The thumb button of a pipette needs a stem that passes push and twist on. Heights are from the stem's foot; mm.

- A stainless plunger rod, 2.5 across, comes up the middle and ends at 29. Its top 8 mm is knurled, with a groove 0.3 deep from 24.5 to 25.5.
- A collar guides the stem: its bore opens upward at 0.5° a side, from 11.5 at the bottom to 12.1 at the mouth. It has two opposite keys, 3.25 wide and reaching in to radius 4.47 at the bottom, 2.7 wide and reaching in to 4.74 at the mouth. The stem slides 19 mm in it, and at the top of its travel the collar's mouth is at 8.3.
- A button cap goes over the upper end: bore 11.44, roof at 31.5, a groove 12.04 across in the top 1.1 mm, and two keys 3.2 wide in line with the collar's.
- At the end of the stroke the foot lands on a round post, 6.9 across, with a 3.3 hole.
- Loads: 35 N down, 40 N·mm. Steam at 121 °C.
- 50,000 a year.

Moulding the stem straight onto the rod saves a joint that could creep loose. The knurl keeps the rod from turning in the stem, and the groove takes the pull. In a push the rod's end bears on 4.9 mm², or 7 MPa at 35 N, which polypropylene carries.

The outside is 11.4 mm by 31.5 mm. Two keyways, 3.4 mm wide and 1.3 mm deep, run its whole length, so the same pair serves collar and cap. A 0.3 mm bead near the top snaps into the cap's groove.

A solid stem would sink, so it is cored from both ends, leaving the middle to grip the rod. The lower core is a slot 5 mm wide, not a round hole. This leaves material on both sides of the rod that lands on the 6.9 mm post, about 6 mm² in all; a round core of the slot's full 8.2 mm would miss the post. The upper cores are two pockets beside a 5 mm rib, which backs the rod's end.

The part in build123d (millimetres):

```python
"""Button stem."""

from build123d import *

DRAFT = 0.6
PITCH = 0.8
OVERRUN = PITCH / 2
STEM_D = 11.4
BEAD = 0.3
STEM_LOW, STEM_TOP, STEM_HUB, STEM_HUB_L = 110, 141.5, 135, 8
KEY_W = 3.4
KEY_DEPTH = 1.3
DECK = 56.5
NUT_L = 6.5
STOP_L = 3.6
ROD_D = 2.5
SPIGOT_D = 2
SPIGOT_L = 3.8
THREAD_DEPTH = 0.3
RELIEF = 1
SCREW_LOW = DECK - NUT_L - OVERRUN - STOP_L
ROD_L = STEM_HUB + STEM_HUB_L / 2 - SCREW_LOW


def level(h):
    return Plane.XY.offset(h)


def spin(*points, mode=Mode.ADD):
    """Revolves a polygon of (radius, height) about z."""
    with BuildSketch(Plane.XZ) as section:
        Polygon(*points, align=None)
    revolve(section.sketch, Axis.Z, mode=mode)


def keyed(r, width, root):
    """A circle less two opposite keys, which reach in to the root along y."""
    with BuildSketch() as section:
        Circle(r)
        with GridLocations(0, 2 * r, 1, 2):
            Rectangle(width, 2 * (r - root), mode=Mode.SUBTRACT)
    return section.face()


def stem_body():
    """The button stem about the middle of its hub."""
    r, low, top = STEM_D / 2, STEM_LOW - STEM_HUB, STEM_TOP - STEM_HUB
    with BuildPart() as stem:
        spin((0, low), (r - 0.3, low), (r, low + 0.3), (r, top - 1.25), (r + BEAD, top - 1.05), (r + BEAD, top - 0.6), (r - 0.1, top), (0, top))
        extrude(level(low) * keyed(r + 1, KEY_W, r - KEY_DEPTH), top - low, mode=Mode.INTERSECT)  # keyways for collar and cap
        with BuildSketch(level(low)):  # cored from both ends
            Circle(r - 1.6)
            Rectangle(STEM_D, 2 * ROD_D, mode=Mode.INTERSECT)
        extrude(amount=-low - STEM_HUB_L / 2, taper=DRAFT, mode=Mode.SUBTRACT)
        with BuildSketch(level(top)):
            Circle(r - 1.6)
            Rectangle(2 * ROD_D, STEM_D, mode=Mode.SUBTRACT)
        extrude(amount=2 - top - STEM_HUB_L / 2, taper=DRAFT, mode=Mode.SUBTRACT)
    return stem.part


def make_plunger_rod():
    """Its top is knurled and grooved for the stem that is moulded on it."""
    r, spigot_r, groove = ROD_D / 2, SPIGOT_D / 2, ROD_L - (STEM_HUB_L + RELIEF) / 2
    root, neck = spigot_r - THREAD_DEPTH, r - THREAD_DEPTH
    with BuildPart() as rod:
        spin((0, -SPIGOT_L), (root, -SPIGOT_L), (spigot_r, THREAD_DEPTH - SPIGOT_L), (spigot_r, -RELIEF), (root, -RELIEF), (root, 0), (r, 0),
             (r, groove), (neck, groove), (neck, groove + RELIEF), (r, groove + RELIEF), (r, ROD_L), (0, ROD_L))
    return rod.part


with BuildPart() as stem:
    add(stem_body())
    add(Pos(Z=SCREW_LOW - STEM_HUB) * make_plunger_rod(), mode=Mode.SUBTRACT)

result = stem.part
```
